- Hangs the left end of a patient's waist belt on the hip unit of a walking trainer.
- Datum: the front lower of four M5 threads in a mounting block. The others lie 52 behind and 13 above. The block's face reaches 8 ahead, 60 behind, 7 below and 21 above.
- Belt: a sewn ring of 50 x 2 webbing that comes from the front, turns back 78 ahead of the datum, and is centred 58 below it.
- A moving joint cover of 48 radius turns 4.5 outboard of the block's face. Its centre is 72 ahead and 92 below.
- The patient's hip lies inboard behind 8 mm of foam; nothing hard may stand out.
- Load: 500 N down or forward.
- 60 a year.

The belt has to hang well ahead of and below its block, in a narrow gap between a moving joint and the patient. A flat plate does that without a bend. It is laser-cut from 5 mm S355 and lies on the patient's side of the block, clear of the joint.

An arm 36 high runs forward, and a leg 30 wide drops from it to the belt. With 500 N down, the arm sees about 30 N m, or 28 MPa. With 500 N forward, the leg sees 34 N m where it meets the arm, or 45 MPa.

The webbing goes through a slot of 5.5 x 52 and pulls on an 18 mm bar in front of it. The slot is closed, so the belt can't slip off. The screws are sunk on the patient's side, under the foam. Tumbling takes the sharp edge off before the plate is coated.

CAD program (OpenSCAD, mm):

```openscad
// Left waist tie.
//
// x runs to the rear, y up and z outboard, from the face on the patient's side. The brief's datum lies at (70, 990, 5).

$fn = 180;
eps = 0.01;

CLEAR = 5.5;  // M5 clearance hole
SINK = 2.24;  // ISO 10642: head over thread

WEB_W = 50;
WAIST_TIE_T = 5;
// the hook's leg and its arch
WAIST_TIE_X = [-26, 4];
WAIST_TIE_Z = [1000, 1036];
WAIST_SLOT = 5.5;
TIE_BLOCK_X = [62, 130];
TIE_BLOCK_Z = [983, 1011];
TIE_SCREWS = [for (x = [70, 122], z = [990, 1003]) [x, z]];
WAIST_START = -8;  // the x where the belt turns back
WAIST_Z = 932;     // the height of its middle (y here)

function unit(v) = v / norm(v);

// The arc of radius r that rounds corner p between its neighbours a and b.
function rounded(a, p, b, r) =
    let (
        u = unit(a - p),
        w = unit(b - p),
        half = acos(u * w) / 2,
        centre = p + unit(u + w) * r / sin(half),
        from = p + u * r / tan(half) - centre,
        start = atan2(from[1], from[0]),
        sweep = sign(cross(w, u)) * (180 - 2 * half),
        steps = ceil($fn * abs(sweep) / 360)
    )
    [for (k = [0:steps]) centre + r * [cos(start + sweep * k / steps), sin(start + sweep * k / steps)]];

// A polygon through [u, v, radius] corners.
module outline(corners) {
    n = len(corners);
    points = [for (c = corners) [c[0], c[1]]];
    polygon([
        for (i = [0:n - 1])
            each rounded(points[(i + n - 1) % n], points[i], points[(i + 1) % n], corners[i][2])
    ]);
}

// A rectangle between two u and two v, with round corners.
module pad(us, vs, radius) {
    outline([
        [us[0], vs[0], radius],
        [us[1], vs[0], radius],
        [us[1], vs[1], radius],
        [us[0], vs[1], radius]
    ]);
}

module tie_outline(foot) {
    front = WAIST_TIE_X[0];
    back = WAIST_TIE_X[1];
    outline([
        [front, foot, 6],
        [back, foot, 6],
        [back, WAIST_TIE_Z[0], 12],
        [TIE_BLOCK_X[0] - 20, WAIST_TIE_Z[0], 15],
        [TIE_BLOCK_X[0], TIE_BLOCK_Z[0], 8],
        [TIE_BLOCK_X[1], TIE_BLOCK_Z[0], 4],
        [TIE_BLOCK_X[1], TIE_BLOCK_Z[1], 4],
        [TIE_BLOCK_X[0], WAIST_TIE_Z[1], 40],
        [front, WAIST_TIE_Z[1], 45]
    ]);
}

module waist_tie_flat() {
    difference() {
        tie_outline(WAIST_Z - WEB_W / 2 - 9);
        pad([WAIST_START, WAIST_START + WAIST_SLOT],
            [WAIST_Z - WEB_W / 2 - 1, WAIST_Z + WEB_W / 2 + 1], 1);
    }
}

// Sunk on the patient's side.
module waist_tie_holes() {
    r = CLEAR / 2;
    head = SINK * 5 / 2;
    for (p = TIE_SCREWS)
        translate(p) {
            translate([0, 0, -eps])
                cylinder(r = r, h = WAIST_TIE_T + 2 * eps);
            translate([0, 0, -eps])
                cylinder(r1 = head + eps, r2 = r, h = head - r + eps);
        }
}

difference() {
    linear_extrude(height = WAIST_TIE_T)
        waist_tie_flat();
    waist_tie_holes();
}
```
